- Carries the two drive motors of a tracked toy at the front of its gearbox; 50,000 a year.
- Datum: drive axle line and vehicle middle; x forward, y to either side, z up, mm.
- Motors: can 23.8 across and 22 long, faces at x 35.5, axes at y 18.5 and z 10.0, shafts pointing back. Each face has an 8 mm boss, 2 high, and two M2 threads 17 apart, level with the axis.
- Gear tooth forces at stall: about 1.5 N up or down on each pinion and 0.5 N toward the vehicle's middle.
- Gear frame: its cheeks end at x 34.7, with tabs 4 high and 0.8 thick at y 30.5 to 31.3, z -10 and -1.
- A worm wheel, 22 across and 3 thick, lies level at z 0 with its axis at x 30.1. It turns through this part's plane.
- Room: z from -16 to 20; y to 46, but only to 33 ahead of x 39. A road axle, 3 across, crosses it at x 53, z -10.5.

Both motors bolt on by their faces, so one flat plate sets both pinions. I stamp it from 0.8 mm galvanised steel. Each motor gets an 8.1 mm hole that centres its boss and two 2.2 mm screw holes.

The teeth push each pinion toward the middle, so the can's far end swings outward. A flange folded forward beside each can limits that. It is 11 mm high and 20 mm long, and stands 0.3 mm off the can. A fold holds about 0.2 mm either way, which leaves at least 0.1 mm; at a gap of 0.05 mm, some flanges would press on their can and force its boss off centre. The screws hold a can against 0.5 N by themselves; the flange catches it if they slacken or the toy is dropped.

The worm wheel cuts this plane in a chord of 20 mm, so a 23 x 6 mm window gives it 1.5 mm all round.

The lower part is 68 mm wide and carries the four slots for the frame's tabs. Each slot is 4.1 x 1.3 mm: close on the tab's height, with room for its bend on one side. Above the slots the plate narrows, and the flanges fold from its edges there.

The model, in FreeCAD:

```python
"""Motor plate. It carries both motors by their faces, and cradles their cans.
Drawn in its place in the vehicle: the drive axle's line lies at x -107, z 29."""

import math
import FreeCAD as App
import Part
from FreeCAD import Vector

SIDES = (1, -1)  # left, right
END_Z = 29

MODULE = 0.5
PINION_TEETH = 10
SECOND_TEETH = 40
MESH_GAP = 0.05
CROWN_RISE = 53  # degrees above level, from the gearbox's second shaft to its crown gears' shafts, which lie as high as the motors' axes
CROWN_Z = END_Z + (MODULE * (PINION_TEETH + SECOND_TEETH) / 2 + MESH_GAP) * math.sin(math.radians(CROWN_RISE))
FRAME_T = 0.8
FRAME_R = 0.8
FRAME_Z = 14.2
CHEEK_Y = 30.5
FRAME_TAB_R = 0.4
FRAME_SLOT = (4.1, 1.3)
CHEEK_TABS = (19, 28)
MOTOR_X, MOTOR_Y, PLATE_HALF, PLATE_TOP = -71.5, 18.5, 34, 47
PLATE_X = MOTOR_X - FRAME_T
CRADLE_HIGH, CRADLE_LONG, WHEEL_WINDOW = 11, 20, (23, 6)
CRADLE_GAP = 0.3  # from can to flange: the fold holds about 0.2 either way, and must not press on the can
MOTOR_D = 23.8
MOTOR_BOSS = 8
MOTOR_SCREW_Y = 8.5
MOTOR_SCREW = (2, 3)


def block(width, height, y, z):
    """A block as thick as the plate, centred on y and z."""
    return Part.makeBox(FRAME_T, width, height, Vector(PLATE_X, y - width / 2, z - height / 2))


def disc(diameter, y, z):
    """A disc as thick as the plate."""
    return Part.makeCylinder(diameter / 2, FRAME_T, Vector(PLATE_X, y, z), Vector(1, 0, 0))


cradle = MOTOR_Y + MOTOR_D / 2 + CRADLE_GAP - FRAME_R
foot, step = FRAME_Z + FRAME_T, CROWN_Z - CRADLE_HIGH / 2 - 1.2

half = [(PLATE_HALF, foot), (PLATE_HALF, step), (cradle, step), (cradle, PLATE_TOP - 1.5), (cradle - 1.5, PLATE_TOP)]
outline = half + [(-y, z) for y, z in half[::-1]]
points = [Vector(PLATE_X, y, z) for y, z in outline]
plate = Part.Face(Part.makePolygon(points + points[:1])).extrude(Vector(FRAME_T, 0, 0))

window = block(*WHEEL_WINDOW, 0, END_Z)
window = window.makeFillet(1, [e for e in window.Edges if e.BoundBox.XLength > FRAME_T / 2])
cuts = [window]
for side in SIDES:
    cuts.append(disc(MOTOR_BOSS + 0.1, side * MOTOR_Y, CROWN_Z))
    for y in (-MOTOR_SCREW_Y, MOTOR_SCREW_Y):
        cuts.append(disc(MOTOR_SCREW[0] + 0.2, side * MOTOR_Y + y, CROWN_Z))
    for z in CHEEK_TABS:
        cuts.append(block(FRAME_SLOT[1], FRAME_SLOT[0], side * (CHEEK_Y + (FRAME_T + FRAME_TAB_R) / 2), z))
plate = plate.cut(cuts)

# cradle flange: a bend from the plate's edge, then a flat leg
outer = FRAME_R + FRAME_T
pivot = Vector(PLATE_X + outer, cradle, CROWN_Z - CRADLE_HIGH / 2)
middle = Vector(-math.sqrt(0.5), math.sqrt(0.5), 0)
a = pivot + Vector(-outer, 0, 0)
b = pivot + Vector(0, outer, 0)
c = pivot + Vector(CRADLE_LONG, outer, 0)
d = pivot + Vector(CRADLE_LONG, FRAME_R, 0)
e = pivot + Vector(0, FRAME_R, 0)
f = pivot + Vector(-FRAME_R, 0, 0)
profile = Part.Wire([
    Part.Arc(a, pivot + middle * outer, b).toShape(),
    Part.LineSegment(b, c).toShape(),
    Part.LineSegment(c, d).toShape(),
    Part.LineSegment(d, e).toShape(),
    Part.Arc(e, pivot + middle * FRAME_R, f).toShape(),
    Part.LineSegment(f, a).toShape(),
])
flange = Part.Face(profile).extrude(Vector(0, 0, CRADLE_HIGH))

result = plate.multiFuse([flange, flange.mirror(Vector(0, 0, 0), Vector(0, 1, 0))]).removeSplitter()
Part.show(result)
```
